A 385 kg robot arm with its pedestal stands on this part, which passes the load to four floor anchors and lets fitters level it. Measured from its centre, the anchors are M16 at (±352, ±350) mm, each inside a bought hollow levelling screw M33 x 2; the pedestal's wall, 8 mm thick, is welded on top round a vertical axis at (9, 14), with a half round of 280 mm radius on one side and a flat back 174 mm from that axis on the other, turned 19° against the anchors, and riggers also want M16 jacking points along all four edges. The arm can tip the pedestal with 1,400 N m, the floor is wet with coolant, 850 mm square is free, and 2,000 are needed a year.

The plate has to spread four point loads into a welded wall. A flat laser-cut plate of S235 does this without tooling, and it welds well. It is 790 mm square, which leaves 43 to 45 mm from the anchor centres to the edge, with corners rounded to 35 mm.

A corner carries about 0.95 kN of weight and, when the arm tips the pedestal across the anchors' diagonal of 993 mm, 1.4 kN from tipping, at worst some 270 mm outside the wall. If 400 mm of the plate's width carries this at the wall, 15 mm of thickness gives about 42 MPa. The same 15 mm holds seven turns of the M33 x 2 thread, so no nuts have to be welded on.

Eight M16 threads, two near each edge, take the jacking screws. All threads are drilled and tapped in a jig. The upper rim has a 0.5 mm chamfer where hands and boots meet it. Paint follows after welding.

The part in build123d (millimetres):

```python
"""Floor plate."""

import math
from collections import namedtuple
from build123d import *

def polar(radius, angle, centre=(0, 0)):
    return centre[0] + radius * math.cos(math.radians(angle)), centre[1] + radius * math.sin(math.radians(angle))


def oblong(u0, u1, v0, v1, radius=0):
    """An outline is a list of corners (u, v, radius), anticlockwise."""
    return [(u0, v0, radius), (u1, v0, radius), (u1, v1, radius), (u0, v1, radius)]


def both(*points):
    return [(u, side * v) for u, v in points for side in (-1, 1)]


Cut = namedtuple("Cut", "kind face top floor where d pitch island", defaults=(0, 0, 0))
O = (0, 0)
COARSE = {3: 0.5, 4: 0.7, 5: 0.8, 6: 1, 8: 1.25, 10: 1.5, 12: 1.75, 16: 2}
LEAD_IN = 0.5
DRILL_POINT = 118
PLATE_CHAMFER = 0.5
O_RING_LEAD_ANGLE = 15
FLOOR_SIZE = 790
FLOOR_THICK = 15
FLOOR_PLATE = oblong(-FLOOR_SIZE / 2, FLOOR_SIZE / 2, -FLOOR_SIZE / 2, FLOOR_SIZE / 2, 35)
LEVELLERS, FLOOR_SCREWS = both((-352, 350), (352, 350)), both((-120, 345), (120, 345), (-352, 220), (352, 220))  # FLOOR_SCREWS are the M16 jacking holes
LEVELLER_THREAD = (33, 2)
FLOOR_CUTS = [Cut("tap through", "+Z", FLOOR_THICK, 0, LEVELLERS, *LEVELLER_THREAD), Cut("tap through", "+Z", FLOOR_THICK, 0, FLOOR_SCREWS, 16)]
AXES = {"X": (Vector(0, 1, 0), Vector(0, 0, 1), Vector(1, 0, 0)), "Y": (Vector(1, 0, 0), Vector(0, 0, 1), Vector(0, 1, 0)),
        "Z": (Vector(1, 0, 0), Vector(0, 1, 0), Vector(0, 0, 1))}


def at(face, level, point=O, angle=0):
    """The place at a point of a level, with its z out of that face and its x turned by angle."""
    u, v, w = AXES[face[-1]]
    across, up = polar(1, angle)
    return Location(Plane(u * point[0] + v * point[1] + w * level, u * across + v * up, -w if face[0] == "-" else w))


def level_plane(axis, level):
    u, v, w = AXES[axis[-1]]
    return Plane(w * level, u, u.cross(v))


def rounded_corners(corners, inset=0):
    """For each corner of an outline that is drawn in by inset (one number, or one for each side): where its arc starts, passes and ends."""
    points, out = [Vector(u, v) for u, v, _ in corners], []
    insets = inset if isinstance(inset, list) else [inset] * len(corners)
    for k, (p, (_, _, radius)) in enumerate(zip(points, corners)):
        a, b = (p - points[k - 1]).normalized(), (points[(k + 1) % len(points)] - p).normalized()
        turn = math.atan2(a.cross(b).Z, a.dot(b))
        p += (b * insets[k - 1] - a * insets[k]) / math.sin(turn)
        radius = max(radius - math.copysign(1, turn) * min(insets[k - 1], insets[k]), min(radius, 2)) if radius else 0
        leg = radius * math.tan(abs(turn) / 2)
        out.append((p - a * leg, p + (b - a).normalized() * radius * (1 / math.cos(turn / 2) - 1), p + b * leg))
    return out


def outline(corners, inset=0):
    arcs, edges = rounded_corners(corners, inset), []
    for (start, middle, end), following in zip(arcs, arcs[1:] + arcs[:1]):
        if (end - start).length > 1e-6:
            edges.append(Edge.make_three_point_arc(start, middle, end))
        if (following[0] - end).length > 1e-6:
            edges.append(Edge.make_line(end, following[0]))
    return Face(Wire(edges))


def slab(axis, start, end, corners, inset=0, mode=Mode.ADD):
    return extrude(level_plane(axis, start) * outline(corners, inset), end - start, dir=AXES[axis[-1]][2], mode=mode)


def thread_pitch(cut):
    return cut.pitch or COARSE[cut.d]


def pilot(cut):
    """Diameter and full depth of the drilled hole that a feature starts from."""
    depth = abs(cut.top - cut.floor)
    if cut.kind.startswith("tap"):
        return round(cut.d - thread_pitch(cut) + 0.01, 1), depth + 2.5 * thread_pitch(cut)
    return (cut.d - (0.2 if cut.d <= 13 else 0.5), depth + (cut.kind == "ream")) if cut.kind.startswith("ream") else (cut.d, depth)


def hole_section(cut):
    r, depth = cut.d / 2, abs(cut.top - cut.floor)
    if cut.kind == "seat":
        return [(0, 0), (r + LEAD_IN, 0), (r, -LEAD_IN), (r, -depth), (0, -depth)]
    if cut.kind == "back cone":
        return [(0, 0), (r, 0), (r + depth * math.tan(math.radians(O_RING_LEAD_ANGLE)), -depth), (0, -depth)]
    if cut.kind in ("counterbore", "tap through"):
        return [(cut.island / 2, 0), (r, 0), (r, -depth), (cut.island / 2, -depth)]
    drill, drilled = pilot(cut)
    under = [(drill / 2, -depth), (drill / 2, -drilled)] if drilled > depth else [(drill / 2, -depth)] * (drill < cut.d)
    return [(0, 0), (r, 0), (r, -depth), *under, (0, -drilled - drill / 2 / math.tan(math.radians(DRILL_POINT / 2)))]


def machine(cuts, place=Location()):
    tools = []
    for cut in cuts:
        if cut.kind in ("face", "pocket"):
            tools += [Solid.extrude(level_plane(cut.face, cut.floor) * outline(cut.where, -cut.d), AXES[cut.face[-1]][2] * (cut.top - cut.floor))]
        else:
            hole = Solid.revolve(Plane.XZ * Face(Wire.make_polygon(hole_section(cut))), 360, Axis.Z)
            tools += [at(cut.face, cut.top, p) * hole for p in cut.where]
    add([place * tool for tool in tools], mode=Mode.SUBTRACT, clean=False)


with BuildPart() as plate:
    slab("Z", 0, FLOOR_THICK, FLOOR_PLATE)
    chamfer(plate.edges().group_by(Axis.Z)[-1], PLATE_CHAMFER)
    machine(FLOOR_CUTS)

result = plate.part
```
